The training robot collects its pallets from a small table, and this is the side that holds the table up: two per set, 100 a year. The top is 4 mm thick, 343 long and 190 deep, and its upper face must be 76 above the bench. Wood screws, 2 x 12, come down through it, 4.5 in from its end, at −90, −30, 30 and 90 from the middle of the depth.

A robot 262 wide drives in between the two sides, so stay within 30 of the top's end. Trainees stand beside the table and want to see the robot's front wheels under it. The load is 15 N, which may all land over one side. Keep it light and cheap; it stays indoors.

A frame rather than a plate, since people want to look through it. I rout it from 9 mm birch plywood: it is cheap, takes wood screws in its edge and needs no tooling. It is 190 mm long and 72 mm high, which makes 76 mm with the top. At 9 mm thick, its middle lies right under the screws.

The window is 171 x 52.5 mm, with cut corners that brace the frame and inside radii of 3.5 mm for the cutter. About 10 mm of wood is left all round. With 15 N in the middle, the upper rail alone sees about 5 MPa (640 N mm on 135 mm³), and the top helps it.

Four pilot holes of 1.4 mm, 9 mm deep, keep the edge from splitting; the screws reach 8 mm in. The inner two leave only 0.5 mm of wood over the window, so the drill needs a depth stop.

CAD program (build123d, mm):

```python
"""Table leg. Lies flat; y is up on the table."""

from build123d import *

TABLE = (343, 190, 76)
TABLE_T = 4
LEG_T = 9
LEG_WINDOW = (171, 10, 62.5, 9.5)  # length, sill, head, corners
ROUTER_R = 3.5  # inside corners of the window
LEG_SCREWS = (-90, -30, 30, 90)
PILOT = (1.4, 9)
DOWN = (Align.CENTER, Align.CENTER, Align.MAX)
Y = Vector(0, 1, 0)


def facing(point, way, x_dir=None):
    """A place at point whose z axis looks along way."""
    return Location(Plane(Vector(point), x_dir=x_dir, z_dir=Vector(way)))


def bores(points, way, d, depth, lead=0.0):
    """Flat-bottomed holes into the face that looks along way, with a lead-in."""
    with Locations(*[facing(p, way) for p in points]):
        Cylinder(d / 2, depth, align=DOWN, mode=Mode.SUBTRACT)
        if lead:
            Cone(d / 2, d / 2 + lead, lead, align=DOWN, mode=Mode.SUBTRACT)


def leg_window():
    """Corners of the window in a table leg."""
    long, sill, head, cut = LEG_WINDOW
    half = [(long / 2 - cut, sill), (long / 2, sill + cut), (long / 2, head - cut), (long / 2 - cut, head)]
    return half + [(-x, y) for x, y in reversed(half)]


high = TABLE[2] - TABLE_T
with BuildPart() as leg:
    with BuildSketch() as outline:
        Rectangle(TABLE[1], high, align=(Align.CENTER, Align.MIN))
        Polygon(*leg_window(), align=None, mode=Mode.SUBTRACT)
        fillet(outline.faces()[0].inner_wires()[0].vertices(), ROUTER_R)
    extrude(amount=LEG_T)
    bores([(x, high, LEG_T / 2) for x in LEG_SCREWS], Y, *PILOT)

result = leg.part
```
